Inside a self-priming pump's casing, this part leads water to the impeller's eye and collects it from the rim. Distances are from the rear cover's face; heights are from the shaft.
- The cover closes its back. It offers a 190 mm recess, 10 mm deep, and two M6 threads at 87 mm radius, at 165 and 240 degrees (anticlockwise from the right, seen from the front).
- Impeller: 120 mm, anticlockwise, 3,600 rpm; flat vane edges at 31 mm, running gap 0.75 mm. Its cap, 36 mm across, and bolt reach 47 mm.
- Suction comes through a flat ring at 80 mm, 36 mm up, 72 mm in bore and 86 mm outside. Seal on it with a 73 x 5 mm O-ring, squeezed 20%.
- A 57 mm flap swings in from there, to about 50 mm.
- Pass 500 L/min upward. While priming, water from the casing's bottom must get back in.
- Sandy water; 20,000 a year.

The inlet sits 36 mm above the eye, so the passage has to turn downward inside the piece. That takes a lost core, and sand wear asks for iron: grey iron, sand cast round one core and e-coated. The back stays open for the cover to close, which also supports the core.

The spiral grows from 63 to 88 mm radius. Its throat, 21 x 31.75 mm less draft, passes 500 L/min at 12.8 m/s. Walls are about 5 mm.

The neck's 68 mm bore gives the open flap its room. The neck ends at 79.5 mm with a groove 3.5 mm deep, which leaves 4 mm for the 5 mm ring.

The rim is 189.7 mm across and centres in the recess. Two screws keep the neck upward while the casing goes on. A 10 mm hole, 15 degrees from the bottom, lets water back in for priming.

The part in FreeCAD (millimetres):

```python
"""Volute. Open at the back, where the cover closes it; its rim centres it, and two screws hold it with the neck upward"""

from math import asin, cos, degrees, hypot, radians, sin, tan
import FreeCAD as App
import Part
from FreeCAD import Vector

M6_CLEAR = 6.6
DRAFT = 1.5
MOUTH_D = 204
PORT_Y = 36
THROAT_Z = 80
SPIGOT_D = MOUTH_D - 0.2
SPIGOT_BORE = 190
IRON_WALL = 5
VANE_Z = 31
FACE_GAP, EYE_D, VOLUTE_D = 0.75, 60, SPIGOT_BORE - 0.3
CHANNEL_Z = VANE_Z + FACE_GAP
CUTWATER_R, SPIRAL_R, CUTWATER_A, OUTLET_A, TONGUE_T = 63, 88, 72, 114, 4
STEP = (SPIRAL_R - CUTWATER_R) / 4
NECK_R, NECK_Z, NECK_BORE, NECK_END = 47, 71, 68, THROAT_Z - 0.5  # the open flap stands in the bore
NECK_GROOVE = (87.2, 74, 3.5)  # outside, bore, depth: squeezes the volute's O-ring by 20%
VOLUTE_SCREW_R = 87
VOLUTE_SCREW_A = (165, 240)
REFLUX_D, REFLUX_A, REFLUX_Z = 10, 285, 19


def polar(radius, angle):
    return radius * cos(radians(angle)), radius * sin(radians(angle))


def lean(length, angle):
    return abs(length) * tan(radians(angle))


VOLUTE_HOLES = [polar(VOLUTE_SCREW_R, a) for a in VOLUTE_SCREW_A]


def arc(centre, radius, start, end):
    """A counterclockwise arc between two angles."""
    return Part.makeCircle(radius, Vector(*centre), Vector(0, 0, 1), start, end)


def line(start, end):
    return Part.LineSegment(start, end).toShape()


def start_point(edge):
    return edge.valueAt(edge.FirstParameter)


def end_point(edge):
    return edge.valueAt(edge.LastParameter)


def drafted(section, height, slope):
    """A section drawn upward, narrowing by its slope; section(inset) gives its wire."""
    top = section(lean(height, slope)).translated(Vector(0, 0, height))
    return Part.makeLoft([section(0), top], True, True)


def leaning(points, height, slope):
    """A counterclockwise outline drawn upward, its first side leaning inward by the slope."""
    side = points[1] - points[0]
    inward = Vector(-side.y, side.x, 0).normalize() * lean(height, slope)
    face = Part.Face(Part.makePolygon(points + points[:1]))
    return face.extrude(inward + Vector(0, 0, height))


# The spiral's sections are drawn with the cutwater on the x axis, then turned to CUTWATER_A.


def spiral(k, wall=0, before=0, after=0):
    """One quarter arc of the volute's wall, k = 0 to 3 from the cutwater; the four centres are the corners of a square."""
    centre = polar(STEP * sin(radians(45)), 135 + 90 * k)
    return arc(centre, CUTWATER_R + (k + 0.5) * STEP + wall, 90 * k - before, 90 * (k + 1) + after)


def channel_section(inset):
    """The spiral with the tongue's nose and outer side, open past the rim."""
    walls = [spiral(0, -inset), spiral(1, -inset), spiral(2, -inset), spiral(3, -inset, after=10)]
    x, y = CUTWATER_R + TONGUE_T, STEP / 2
    end_x, end_y = polar(SPIGOT_D / 2, OUTLET_A - CUTWATER_A)
    radius = hypot(end_x - x, end_y - y) ** 2 / (2 * (end_x - x))
    sweep = degrees(asin((end_y - y) / radius))
    tongue = arc((x + radius, y), radius - inset, 180 - sweep, 180)
    nose = Part.Arc(
        end_point(tongue),
        Vector(x - TONGUE_T / 2, y - TONGUE_T / 2 - inset, 0),
        start_point(walls[0]),
    ).toShape()
    mouth = Vector(SPIGOT_D / 2 + 5, 20, 0)
    return Part.Wire(
        walls
        + [
            line(end_point(walls[-1]), mouth),
            line(mouth, start_point(tongue)),
            tongue,
            nose,
        ]
    )


def volute_channel():
    """The spiral, and the outlet that turns upward behind the cutwater."""
    corner, rim = end_point(spiral(3)), Vector(SPIGOT_D / 2, 0, 0)
    inner = corner + (corner - rim) * 0.5
    outlet = leaning([inner, rim, Vector(rim.x, 30, 0), Vector(inner.x, 30, 0)], CHANNEL_Z, 1)
    channel = drafted(channel_section, CHANNEL_Z, 1).fuse(outlet)
    return channel.rotated(Vector(0, 0, 0), Vector(0, 0, 1), CUTWATER_A)


def lip(inset=0, after=0):
    """The shell's arc over the outlet."""
    radius = SPIRAL_R - 12
    centre = (SPIRAL_R + IRON_WALL + 0.5 - radius, STEP / 2)
    return arc(centre, radius - inset, 0, OUTLET_A - CUTWATER_A + 10 + after)


def shell_section(inset):
    """The shell's arcs, run on past the flat that joins their ends."""
    wall = IRON_WALL + 0.5 - inset
    arcs = [spiral(1, wall, before=10), spiral(2, wall), spiral(3, wall), lip(inset, after=15)]
    return Part.Wire(arcs + [line(end_point(arcs[-1]), start_point(arcs[0]))])


def volute_shell():
    height = CHANNEL_Z + IRON_WALL
    p, q = end_point(lip()), start_point(spiral(1, IRON_WALL + 0.5))
    flat = leaning(
        [p + (p - q), q + (q - p) * 2, Vector(-150, -150, 0), Vector(150, -150, 0)],
        height,
        DRAFT,
    )
    shell = drafted(shell_section, height, DRAFT).common(flat)
    return shell.rotated(Vector(0, 0, 0), Vector(0, 0, 1), CUTWATER_A)


def slot(y1, y2, radius, z):
    """A slot along y, between the centres of its two ends."""
    a, b = Vector(-radius, y1, z), Vector(-radius, y2, z)
    c, d = Vector(radius, y2, z), Vector(radius, y1, z)
    return Part.Wire(
        [
            line(a, b),
            Part.Arc(b, Vector(0, y2 + radius, z), c).toShape(),
            line(c, d),
            Part.Arc(d, Vector(0, y1 - radius, z), a).toShape(),
        ]
    )


def suction_chamber(wall=0):
    """Leads from the high port down to the impeller's eye; with a wall, the room in it."""
    low = slot(4, PORT_Y, NECK_R + 1 - wall, CHANNEL_Z + IRON_WALL)
    high = slot(PORT_Y - 2, PORT_Y, NECK_R - wall, NECK_Z)
    return Part.makeLoft([low, high], True, True)


def volute_body():
    """The volute before its core is taken out."""
    body = Part.makeCylinder(VOLUTE_D / 2, IRON_WALL).fuse(volute_shell())
    body = body.fuse(suction_chamber()).removeSplitter()
    z = CHANNEL_Z + IRON_WALL
    shell_top = next(f for f in body.Faces if all(abs(v.Z - z) < 0.001 for v in f.Vertexes))
    outer = shell_top.OuterWire
    foot = [edge for wire in shell_top.Wires if not wire.isSame(outer) for edge in wire.Edges]
    neck_r, neck_h = NECK_R - 0.5, NECK_END - NECK_Z
    neck = Part.makeCone(neck_r, neck_r - lean(neck_h, DRAFT), neck_h, Vector(0, PORT_Y, NECK_Z))
    return body.makeFillet(3, foot).fuse(neck)


def volute_core():
    eye = Part.makeCylinder(EYE_D / 2, CHANNEL_Z + IRON_WALL)
    neck = Part.makeCylinder(NECK_BORE / 2, NECK_END - NECK_Z, Vector(0, PORT_Y, NECK_Z))
    return volute_channel().fuse(eye).fuse(suction_chamber(IRON_WALL + 1)).fuse(neck)


reflux = Part.makeCylinder(
    REFLUX_D / 2, VOLUTE_D / 2 - CUTWATER_R, Vector(CUTWATER_R, 0, REFLUX_Z), Vector(1, 0, 0)
).rotated(Vector(0, 0, 0), Vector(0, 0, 1), REFLUX_A)

groove_base = Vector(0, PORT_Y, NECK_END - NECK_GROOVE[2])
groove = Part.makeCylinder(NECK_GROOVE[0] / 2, NECK_GROOVE[2], groove_base).cut(
    Part.makeCylinder(NECK_GROOVE[1] / 2, NECK_GROOVE[2], groove_base)
)

screws = [Part.makeCylinder(M6_CLEAR / 2, IRON_WALL, Vector(x, y, 0)) for x, y in VOLUTE_HOLES]

result = volute_body().cut(volute_core()).cut(reflux).cut(groove)
for screw in screws:
    result = result.cut(screw)
result = result.removeSplitter()
Part.show(result)
```
